One end of a robot's camera pod needs a front that lets a zoom camera and a lamp look out through glass. The pod's end frame has a recess of 55.2 mm radius, cut off by flats 45.7 mm either side of the pod's axis, with a lip in front that reaches 3.7 mm inward; a foam seal presses from behind. Measured from the axis, the lens, with a free opening of 36 mm, is centred 11 mm up and ends 3 mm behind the front's rear face, and the lamp, 14 mm across, is centred 32 mm down. IP42 applies, indoors; 100 are needed a year.

The frame's lip and the foam already clamp the front all round, so it needs no screws. A flat 5052 sheet, 2 mm thick, laser-cut and painted, is enough.

Its outline is 54.9 mm in radius and 45.4 mm to the flats. That leaves 0.3 mm of play in the recess for paint and cutting tolerance, and the lip still covers 3.4 mm of its edge. The flats keep it from turning, so lens and lamp stay behind their openings.

The lens opening is 38 mm, 1 mm larger all round than the lens's free opening. The lamp's is 14 mm. Both are plain holes: glass 2 mm thick and 4 mm larger in diameter is glued behind each, on a 2 mm border. The lens then stays 1 mm clear of its glass, and 13 mm of sheet remain between the two panes for separate glue lines.

CAD program (build123d, mm):

```python
"""Camera face."""

import functools
from build123d import *

POD_R = 57.5
POD_HALF = 48
FRAME_WALL = 2.5
POD_PLATE_T = 2
LENS_Z = 11
LIGHT_Z = -32
WINDOW_D = 38
LIGHT_WINDOW_D = 14


@functools.cache
def pod_outline(inset):
    with BuildSketch() as outline:
        Circle(POD_R - inset)
        Rectangle(2 * (POD_HALF - inset), 2 * POD_R, mode=Mode.INTERSECT)
        fillet(outline.vertices(), max(9 - inset, 3.5))
    return outline.sketch


def pod_plate(*openings):
    with BuildPart() as plate:
        with BuildSketch():
            add(pod_outline(FRAME_WALL + 0.1))
            for z, d in openings:
                with Locations((0, z)):
                    Circle(d / 2, mode=Mode.SUBTRACT)
        extrude(amount=POD_PLATE_T)
    return plate.part


result = pod_plate((LENS_Z, WINDOW_D), (LIGHT_Z, LIGHT_WINDOW_D))
```
